A waste chute leaves the robot through a notch in its hood's left wall. The hood lifts; the chute stays. This fixed pane closes the notch round the chute, against germicidal light (254 nm) and draughts.

Datum: x outward from the chute post's edge, y back from the chute's middle, z up from the deck.
- Post: M3 threads at y 27, z 12 and 48.
- Chute: a 40 mm square tube that falls outward at 32°. At x 0 its underside is at z 7.9. The pane is slid over it, and then sealed to it with black adhesive.
- Hood wall: x 0 to 5. The notch starts at y −62 and is 61 high, with an 8 mm corner radius. Soft foam, 3 mm thick and best squeezed by a third, fills the gap.
- The rear housing starts at y 51.

The only load is the foam's 4 kPa. Make 300 a year.

Tinted acrylic stops 254 nm light, yet lets the user see in. The pane is 5 mm thick, flush with the hood's wall on both faces, so the foam gets a full edge to press on. It is laser-cut flat, with its film on.

The outline follows the notch 2 mm inside it, with a 6 mm corner, which squeezes the 3 mm foam by a third. So it is 110 long and 59 high, and ends 1 mm ahead of the housing.

The window is cut square through the sheet, but the tube passes at 32°. Upright, the tube measures 40 / cos 32° = 47.2 mm, and it drops another 3.1 across the thickness. With 0.4 mm above and below, the window is 51.1 high; it is 41 wide. The wedge-shaped gaps are left for the black adhesive.

A 3.5 mm strip remains over the window, enough for the foam's light push once the adhesive has bonded it to the tube. The screw holes are 3.8 mm, 0.4 a side over M3.

The part in build123d (millimetres):

```python
"""Chute pane, drawn where it sits in the robot: outward is -x, and the brief's datum lies at (-232.5, 310, 90)."""

import math
from build123d import *

HALF = 240
DECK_Z = 90
HOOD_D = 360
FRAME_T = 2
PANE_T = 5
BOND_T = 0.5  # polyurethane between the hood's frame and its acrylic walls, which gives as they grow with heat
PANE_OUT = HALF - FRAME_T - BOND_T
PANE_IN = PANE_OUT - PANE_T
NOTCH_Y = 248
NOTCH_Z = 151
NOTCH_R = 8
NOTCH_GAP = 2
CHUTE_Y = 310
CHUTE_SIDE = 40
CHUTE_SLOPE = 32
CHUTE_LIP = (-242, 92)
POST_T = 12
POST_Y = CHUTE_Y + CHUTE_SIDE / 2 + POST_T / 2
CHUTE_PANE_ZS = (102, 138)
RIGHT = (1, 0, 0)
UP = (0, 0, 1)
CUT, ON_BASE = Mode.SUBTRACT, (Align.CENTER, Align.CENTER, Align.MIN)


def at(point, way=UP, along=None):
    """A place whose z points along way."""
    return Location(Plane(point, x_dir=along, z_dir=way))


def span(middle, size):
    return middle - size / 2, middle + size / 2


def rect(us, vs, r=0):
    return [(us[0], vs[0], r), (us[1], vs[0], r), (us[1], vs[1], r), (us[0], vs[1], r)]


def outline(corners):
    """A polygon; a third number rounds its corner."""
    with BuildSketch() as sketch:
        Polygon(*[c[:2] for c in corners], align=None)
        for c in corners:
            if len(c) > 2 and c[2]:
                fillet(sketch.vertices().sort_by_distance((*c[:2], 0))[0], c[2])
    return sketch.sketch


def plate(axis, ends, shape, mode=Mode.ADD):
    """Extrudes a sketch or corners, drawn in (y, z), (x, z) or (x, y), along that axis from end to end."""
    low, high = sorted(ends)
    plane = {"x": Plane.YZ.offset(low), "y": Plane.XZ.offset(-high), "z": Plane.XY.offset(low)}[axis]
    extrude(plane * (outline(shape) if isinstance(shape, list) else shape), amount=high - low, dir=plane.z_dir, mode=mode)


def rods(points, way, d, length, mode=Mode.ADD):
    with Locations(*[at(p, way) for p in points]):
        Cylinder(d / 2, length, align=ON_BASE, mode=mode)


def holes(points, way, d, depth):
    rods(points, way, d, depth, CUT)


CHUTE_RUN = Vector(math.cos(math.radians(CHUTE_SLOPE)), 0, math.sin(math.radians(CHUTE_SLOPE)))


def notch(inset):
    """The notch in the hood's left pane, made smaller by so much."""
    y, z = NOTCH_Y + inset, NOTCH_Z - inset
    return [(y, DECK_Z), (HOOD_D, DECK_Z), (HOOD_D, z), (y, z, NOTCH_R - inset)]


def chute_zs(x):
    """The heights of the chute's underside and top at this x."""
    low = CHUTE_LIP[1] + (x - CHUTE_LIP[0]) * CHUTE_RUN.Z / CHUTE_RUN.X
    return low, low + CHUTE_SIDE / CHUTE_RUN.X


CHUTE_WINDOW = rect(span(CHUTE_Y, CHUTE_SIDE + 1), (chute_zs(-PANE_OUT)[0] - 0.4, chute_zs(-PANE_IN)[1] + 0.4), 0.5)

xs = (-PANE_OUT, -PANE_IN)
with BuildPart() as pane:
    plate("x", xs, notch(NOTCH_GAP))
    plate("x", xs, CHUTE_WINDOW, CUT)
    holes([(xs[0], POST_Y + 1, z) for z in CHUTE_PANE_ZS], RIGHT, 3.8, PANE_T)

result = pane.part
```
